The lower half of a rowing machine's water tank holds 6 to 10.5 litres, and the user must be able to read the level from outside, on the left, where the upper half has its fill hole. Heights are from the joint with the upper half, radii from the vertical shaft axis. The upper half's flange reaches a 255 mm radius, with twelve M3 screws at 249 mm, and a 3 mm silicone ring of 487 mm mean diameter seals the joint. Twelve blades sweep from 180 to 225 mm radius, down to 58 mm below the joint; their spokes hang 14 mm below it. The water's surface lies 50 to 25 mm below. The tank stands on four 50 mm square foam pads 96 mm down, at 130 mm fore and aft and 105 mm to each side. The shell must slow the swirling water, whose torque reaches 23 Nm. Indoors, 10 to 35 °C, water standing for months; 3,000 a year.

To show the level and take knocks, the shell is moulded in clear polycarbonate, with a 3.5 mm wall and a sprue in the middle of the floor. The side leans about 1° for draft, and a 50 mm radius joins it to the floor, about 8 mm clear of the blades, or 5 mm at the ribs.

The flange is 5.5 mm thick. Its groove is 3.8 mm wide and 2.31 mm deep, so the 3 mm ring is squeezed by 23%, and 3.2 mm of plastic remains beneath.

Six ribs, 3 mm high, cross the outer floor and climb the wall to brake the swirl. A ring wall at 155 mm radius forms the inner side of the blades' channel. It is 70 mm high, just above the top water line, and passes 8.5 mm under the spokes. An opening, 153 mm wide at the floor and 156 mm at the top, lets the water inside it reach the blades.

Six marks, 0.25 mm deep, show the levels; the longest is the maximum. Moulded in, they would be 0.25 mm undercuts and catch as the shell leaves the mould, so a 1.2 mm cutter engraves them afterwards, one more operation on each shell. The mould is made from the program's `moulded` shape, which has no marks; `result` is the finished shell, with the marks cut last.

CAD program (CadQuery, mm):

```python
"""Lower shell. z = 0 is the joint with the upper half, and y points to the left.
TANK_LOW, TANK_SEAM and LEVELS are heights above the room's floor."""

import math

import cadquery as cq

CLEAR = {3: 3.4, 5: 5.5, 6: 6.6, 8: 8.5, 10: 10.5}  # bolt holes
TANK_LOW = 54
TANK_SEAM = 150
TANK_R = 244
FLANGE_R = 255
GROOVE_FLANGE_T = 5.5
TANK_WALL = 3.5
SCREW_R = 249
TANK_SCREWS = 12
RING_R, RING_CORD = TANK_R - 0.5, 3
WEIR_R, WEIR_H, WEIR_GAP, BAFFLES, BAFFLE_H = 155, 70, 160, 6, 3
LEVELS, TICK = range(100, 126, 5), 0.25  # heights of the six water levels, 6 to 10.5 litres, and the depth of their marks


def lower_body(inset):
    low, bilge = TANK_LOW - TANK_SEAM + inset, -87 + inset
    corner = TANK_R - 2.5 - inset
    turn = math.atan2(-21 - bilge, 1.3)
    setback = (50 - inset) * math.tan(turn / 2)
    return (
        cq.Workplane("XZ")
        .lineTo(0, low)
        .lineTo(170 - inset / 2, low)
        .lineTo(179 - inset / 2, bilge)
        .lineTo(corner - setback, bilge)
        .tangentArcPoint((corner + setback * math.cos(turn), bilge + setback * math.sin(turn)), relative=False)
        .lineTo(TANK_R - 1.2 - inset, -21)
        .lineTo(TANK_R - 0.4 - inset, -20)
        .lineTo(TANK_R - inset, 0)
        .close()
        .revolve(360, (0, 0, 0), (0, 1, 0))
    )


floor = TANK_LOW - TANK_SEAM + TANK_WALL

# low ribs under and outside the blades brake the ring of water
baffles = (
    cq.Workplane("XY", origin=(0, 0, floor))
    .polarArray(TANK_R - 35, 0, 360, BAFFLES)
    .rect(74, 3.2)
    .extrude(WEIR_H - 2, taper=0.6)
    .cut(lower_body(TANK_WALL + BAFFLE_H))
)

# on the side of the fill hole; the long mark is the maximum
gauge = (
    cq.Workplane("XY")
    .pushPoints([(0, TANK_R, level - TANK_SEAM) for level in LEVELS[:-1]])
    .box(24, 20, 1.2)
    .union(cq.Workplane("XY", origin=(0, TANK_R, LEVELS[-1] - TANK_SEAM)).box(50, 20, 1.2))
    .cut(lower_body(TICK))
)

# open on one side down to the floor, so that all the water reaches the blades
flare = 2 * WEIR_H * math.tan(math.radians(1.5))
gap = (
    cq.Workplane("XZ", origin=(0, 0, floor - 1))
    .polyline([(-WEIR_GAP / 2 + flare, 0), (WEIR_GAP / 2 - flare, 0),
               (WEIR_GAP / 2, 2 * WEIR_H), (-WEIR_GAP / 2, 2 * WEIR_H)])
    .close()
    .extrude(-TANK_R)
)
weir = (
    cq.Workplane("XZ", origin=(0, 0, floor))
    .polyline([(WEIR_R - 1.9, 0), (WEIR_R + 1.9, 0), (WEIR_R + 0.65, WEIR_H), (WEIR_R - 0.65, WEIR_H)])
    .close()
    .revolve(360, (0, 0, 0), (0, 1, 0))
    .cut(gap)
)

flange = (
    cq.Workplane("XY", origin=(0, 0, -GROOVE_FLANGE_T))
    .circle(FLANGE_R)
    .circle(TANK_R - 1)
    .polarArray(SCREW_R, 0, 360, TANK_SCREWS)
    .circle(CLEAR[3] / 2)
    .extrude(GROOVE_FLANGE_T)
)
groove = (
    cq.Workplane("XY", origin=(0, 0, -0.77 * RING_CORD))
    .circle(RING_R + 1.9)
    .circle(RING_R - 1.9)
    .extrude(RING_CORD)
)

# the shape for the mould, still without the marks
moulded = (
    lower_body(0)
    .cut(lower_body(TANK_WALL).cut(baffles))
    .union(weir)
    .union(flange)
    .cut(groove)
)

result = moulded.cut(gauge)  # the marks are engraved after moulding
```
